A rover arm cleans its rock grinder on a wire brush that stands out from the forearm. Please design what holds the brush.

Measure along the forearm from the elbow axis. Two flat pads with M3 threads stand at 115 and 133 mm, their faces 17 mm from the tube's axis. The brush is 24 mm across and has an M3 stud 3 mm long. The centre of its back lies 174 mm along, 21 mm below the tube's axis and 34 mm above the pads' plane. It faces the wrist, turned 37° upward in the pads' plane and tilted 11° away from that plane, so that the grinder meets it squarely.

If the wrist drives on by mistake, it pushes the brush back with up to 145 N. The bracket must survive that without staying bent. Dust and -105 °C; two a year.

The brush needs one face at an odd angle to the pads, which a single bend can give. I lay the bend line square to the 37° direction, so the flange needs only its 11° lean. The sheet is bent by 101°, and the flange leans back over the foot.

The sheet is 4 mm aluminium 5052-H32, which takes the bend without cracking at an inner radius of 6 mm, 1.5 times its thickness. The brush's stud screws into a thread through the full thickness.

A push of 145 N acts 35 mm from the bend: 5.1 N m on a root 20 mm wide. That section has 20 x 4² / 6 = 53 mm³, so the stress is about 95 MPa. Just past the root the foot slants off toward the pads, and is only 13 mm across at its narrowest. There the push gives 2.2 N m of bending and, as the brush stands to one side, 3.6 N m of twist: 65 MPa and 65 MPa of shear, together √(65² + 3 x 65²) = 130 MPa.

The sheet's yield is typically 190 MPa, and only 160 is guaranteed. So the bracket springs back, and a test must confirm it. In 3 mm sheet the narrow part of the foot would see about 210 MPa, and the bracket would stay bent.

Past its narrow part the foot widens to a round end of 26 mm, and from the root the flange narrows to one of 14 mm. Both come from one laser-cut blank, bent once and tapped in a jig.

The part in CadQuery (millimetres):

```python
"""Brush bracket. Holds the brush out behind the forearm; its foot lies on z = 0, and its flange leans over it so as to stand square to the grinder.
The origin lies on the pads' plane, 166 mm along the forearm from the elbow axis; x points toward the elbow and 37 degrees downward, z away from the forearm."""

import math
import cadquery as cq

FOREARM = 330
TURRET_SIDE = 78  # turret axis behind the forearm
TOOL_HEIGHT = 77  # tools' plane above the wrist axis
CLEAR = {1.6: 1.8, 2: 2.4, 3: 3.4, 4: 4.5, 5: 5.5}
FRAME_AF = 78
GRINDER_L = 96
BRUSH_SEATS = (115, 133)
BRUSH_L = 6
BRUSH_FACE = 17
BRUSH_WRIST, BRUSH_TURRET, BRUSH_DIP = 37, 11, 1  # the grinder meets its brush with the wrist and the turret so far toward the forearm
BRUSH_SHEET, BRUSH_FOOT_D, BRUSH_END_D, BRUSH_ROOT = 4, 26, 14, (-4, 16)  # in 3 mm sheet the foot would stay bent after a push of 145 N


def polar(radius, angle):
    return radius * math.cos(math.radians(angle)), radius * math.sin(math.radians(angle))


BRUSH_REACH = FRAME_AF / 2 + GRINDER_L + BRUSH_L - BRUSH_DIP  # the bracket's flange from the turret axis
BRUSH_OUT, BRUSH_IN = polar(BRUSH_REACH, BRUSH_TURRET)
BRUSH_RISE = (TURRET_SIDE - BRUSH_IN - BRUSH_FACE) / math.cos(math.radians(BRUSH_TURRET))
BRUSH_PLANE = BRUSH_OUT - BRUSH_RISE * math.sin(math.radians(BRUSH_TURRET))  # the bracket's bend from the wrist axis
BRUSH_AT = FOREARM - BRUSH_PLANE / math.cos(math.radians(BRUSH_WRIST))  # where the bend crosses the forearm's axis
BRUSH_SPOT = (BRUSH_PLANE * math.tan(math.radians(BRUSH_WRIST)) - TOOL_HEIGHT, BRUSH_RISE)  # on the flange: along the bend, and up from it
BRUSH_BEND = 90 + BRUSH_TURRET
BRUSH_FLANGE = cq.Plane(
    origin=(0, 0, 0),
    xDir=(0, 1, 0),
    normal=(math.cos(math.radians(BRUSH_TURRET)), 0, -math.sin(math.radians(BRUSH_TURRET))),
)
BRUSH_SETBACK = 2.5 * BRUSH_SHEET * math.tan(math.radians(BRUSH_BEND / 2))  # the bend's radii are 1.5 and 2.5 times the sheet
BRUSH_SCREWS = [polar(BRUSH_AT - s, -BRUSH_WRIST) for s in BRUSH_SEATS]


def rounded_tab(plane, root, centre, diameter):
    """From a straight root to a round end, which runs counterclockwise from the root's first point to its last."""
    radius = diameter / 2

    def bearing(point):
        return math.degrees(math.atan2(point[1] - centre[1], point[0] - centre[0]))

    def spread(point):
        return math.degrees(math.acos(radius / math.dist(point, centre)))

    def on_end(angle):
        x, y = polar(radius, angle)
        return centre[0] + x, centre[1] + y

    start = bearing(root[0]) + spread(root[0])
    end = bearing(root[1]) - spread(root[1])
    return (
        cq.Workplane(plane)
        .moveTo(*root[0])
        .lineTo(*on_end(start))
        .threePointArc(on_end((start + end) / 2 + 180), on_end(end))
        .lineTo(*root[1])
        .close()
    )


t, root, (first, last) = BRUSH_SHEET, BRUSH_SETBACK + BRUSH_SHEET, BRUSH_ROOT
outer, inner = (BRUSH_FLANGE.toWorldCoords((0, root, z)) for z in (0, t))
middle = (first + last) / 2

bend = (
    cq.Workplane("XZ", origin=(0, last, 0))
    .polyline([(root, 0), (0, 0), (outer.x, outer.z), (inner.x, inner.z), (BRUSH_SETBACK / 2.5, t), (root, t)])
    .close()
    .extrude(last - first)
    .edges(cq.selectors.NearestToPointSelector((BRUSH_SETBACK / 2.5, middle, t)))
    .fillet(1.5 * t)
    .edges(cq.selectors.NearestToPointSelector((0, middle, 0)))
    .fillet(2.5 * t)
)
foot = rounded_tab(
    cq.Plane.XY(),
    [(root, side) for side in BRUSH_ROOT],
    polar(BRUSH_AT - sum(BRUSH_SEATS) / 2, -BRUSH_WRIST),
    BRUSH_FOOT_D,
).extrude(t)
flange = rounded_tab(
    BRUSH_FLANGE,
    [(side, root) for side in reversed(BRUSH_ROOT)],
    BRUSH_SPOT,
    BRUSH_END_D,
).extrude(t)

screws = cq.Workplane("XY").pushPoints(BRUSH_SCREWS).circle(CLEAR[3] / 2).extrude(t)
spot = cq.Workplane(BRUSH_FLANGE).moveTo(*BRUSH_SPOT).circle(3 / 2).extrude(t)

result = bend.union(foot).union(flange).cut(screws).cut(spot)
```
